- Keeps hair and grit out of the gearbox above each side brush of a robot vacuum.
- Heights are from the floor, on the brush's axis.
- The brush shaft is 7.1 mm across and turns at 150 rpm; its drive has only 0.03 N·m.
- The brush hub's top face, 10 mm across, lies at 15.0 mm and turns with the shaft.
- Shaft and hub have 0.15 mm of end play up and as much down from there.
- Above it, at 16.0 mm, lie the end of the gearbox's boss, 11 mm across, and the chassis round it, with a hole of 11.4 mm.
- The recess is 28 mm wide at that height.
- Dry dust, pet hair and some damp from mopping.
- Two in each robot, so 200,000 a year.

Hair can get in at two places: along the shaft, and through the thin ring between boss and chassis. A washer of 14 mm covers both, since it overlaps the 11.4 mm hole by 1.3 mm all round.

A rubber lip would seal better, but its grip would eat into 0.03 N·m. Felt catches fibres and hardly drags. Felt of 1 mm fills the gap between hub and gearbox only in the middle of the shaft's end play. When the brush hangs at its lowest the gap is 1.15 mm, and such felt leaves a slit of 0.15 mm, wide enough for hair. So the washer is 1.3 mm thick, and is still squeezed by 0.15 mm there. In soft felt that takes about 1 N, which at a friction of 0.3 and a radius of 4.4 mm costs 0.0013 N·m, or 4% of the drive. The bore of 7.4 mm leaves 0.15 mm round the shaft, so it slips on by hand and stays centred.

It is a plain ring, so a steel-rule die cuts it from sheet in one stroke.

The model, in OpenSCAD:

```openscad
// Felt washer. Its lower face is at z = 0, which lies on the hub, 15.0 mm above the floor.

$fn = 96;

eps = 0.01;

outer = 14;
inner = 7.4;
thickness = 1.3;  // before it is squeezed; the gap is 1.15 at most

difference() {
    cylinder(d = outer, h = thickness);
    translate([0, 0, -eps])
        cylinder(d = inner, h = thickness + 2 * eps);
}
```
